In the middle of a surgical lamp head stands a fixed core on which a removable sterile sleeve sits, 600 a year. Taking the upper face of the ring round it as datum, the core passes that ring's 50.4 mm bore, clamps the ring down and is held 60.5 mm below by four M5 screws on a 36 mm circle, entering 8 mm. The sleeve's hollow is 82.6 mm wide at the mouth and 79.6 mm at 34 mm up, where its corner is rounded to 8.3 mm, then a 32.6 mm grip bore narrowing 1 in 20 to 156 mm up; a 3.3 mm rib in it reaches in to 37.3 mm from the axis and down to 7 mm, opposite a hole at 16 mm up for a 13.8 mm latch button, 27 mm long with a waist 8 mm thick from 7 to 17 mm off its inner end. The button's tip rests 45 mm from the axis and needs 6 mm of travel on a 10 mm spring. A hand may push sideways at the grip's end with 100 N.

The core is round apart from the latch, so I turn it from 6061-T6 aluminium bar. A spigot of 50 mm goes through the ring, and the 82 mm bell above it presses the ring down. At the screws 100 N makes about 22 N m, roughly 260 N on each of the two most loaded, which is little for M5 in aluminium.

The bell follows the sleeve's hollow with 0.3 mm of play. The grip part stops 99 mm up, since it only has to guide the sleeve. Its top edge is rounded.

The button and its spring share a 14 mm cross bore, which stops 4 mm short of the axis. An M4 hole from the bell's top meets it, for a set screw that stands in the button's waist and keeps it captive.

Opposite is a slot for the sleeve's rib, 3.4 mm wide at the bottom and flaring to about 12 mm at the top. It turns a roughly placed sleeve until its hole meets the button.

The part in OpenSCAD (millimetres):

```openscad
// Handle post; the upper face of the ring round it lies at z = 1.

$fn = 96;

SKIN = 1.5;
DISH = 7;
CENTRE_WALL = 2.5;
BELL_R = 41;
BELL_TOP = 35;
GRIP_R = 16;
BUTTON_D = 14;
BUTTON_Z = 17;
BUTTON_FLOOR = 4;
KEEPER_X = 27;
// a flared slot leads the sleeve's rib, and so its hole to the button
GUIDE_SLOT = 3.4;
SLOT_R = 37;
SLOT_FLARE = [20, 14];
RIB_Z = 8;
HANDLE_CIRCLE = 36;
HANDLE_SPIGOT = 50;
ROOT_R = 62;
TAB_R = 290;
POST_H = 30;
APEX_Z = -SKIN - POST_H - TAB_R * tan(DISH);
ROOT_Z = APEX_Z + ROOT_R * tan(DISH);
HANDLE_Z = -SKIN + CENTRE_WALL;
PITCH = 0.8;  // M5
eps = 0.01;

// Arc of radius r that rounds the corner b between a and c.
function fillet(a, b, c, r, steps = 24) =
    let (
        u = (a - b) / norm(a - b),
        v = (c - b) / norm(c - b),
        half = acos(u * v) / 2,
        centre = b + (u + v) / norm(u + v) * r / sin(half),
        first = b + u * r / tan(half) - centre,
        last = b + v * r / tan(half) - centre,
        start = atan2(first[1], first[0]),
        sweep = sign(cross(first, last)) * (180 - 2 * half)
    )
    [for (i = [0:steps])
        let (t = start + sweep * i / steps)
        centre + r * [cos(t), sin(t)]];

// Holes for the handle's screws, up from the foot of the spigot.
module handle_screws(d, depth) {
    for (a = [45:90:315])
        rotate([0, 0, a])
            translate([HANDLE_CIRCLE / 2, 0, ROOT_Z - eps])
                cylinder(d = d, h = depth + eps);
}

// The post's slot, from its round end to past its mouth.
module guide_slot() {
    start = SLOT_FLARE[0];
    mouth = SLOT_FLARE[1];
    half = GUIDE_SLOT / 2;
    translate([-SLOT_R - 10, 0, 0])
        rotate([90, 0, 90])
            linear_extrude(10) {
                translate([0, RIB_Z - 1]) circle(half);
                polygon([
                    [half, RIB_Z - 1], [half, start], [mouth / 2, BELL_TOP + 1],
                    [-mouth / 2, BELL_TOP + 1], [-half, start], [-half, RIB_Z - 1],
                ]);
            }
}

module post() {
    spigot = HANDLE_SPIGOT / 2;
    bell_foot = [BELL_R, HANDLE_Z];
    bell_rim = [BELL_R - 1.5, BELL_TOP];
    grip_root = [GRIP_R, BELL_TOP];
    grip_end = [GRIP_R - (100 - BELL_TOP) / 40, 100];
    top = [0, 100];

    // rounds of the bell's rim, the grip's root and the grip's end
    rotate_extrude($fn = 192)
        polygon(concat(
            [[0, ROOT_Z], [spigot - 0.5, ROOT_Z], [spigot, ROOT_Z + 0.5], [spigot, HANDLE_Z], bell_foot],
            fillet(bell_foot, bell_rim, grip_root, 8),
            fillet(bell_rim, grip_root, grip_end, 2),
            fillet(grip_root, grip_end, top, 2),
            [top]
        ));
}

module button_hole() {
    translate([BUTTON_FLOOR, 0, BUTTON_Z])
        rotate([0, 90, 0])
            cylinder(d = BUTTON_D, h = BELL_R - BUTTON_FLOOR);
}

module keeper() {
    translate([KEEPER_X, 0, BUTTON_Z])
        cylinder(d = 4, h = BELL_TOP - BUTTON_Z + eps);
}

difference() {
    post();

    // tapped holes, drilled three pitches deeper than the thread
    handle_screws(5, 12);
    handle_screws(5 - PITCH, 12 + 3 * PITCH);

    button_hole();
    keeper();
    guide_slot();
}
```
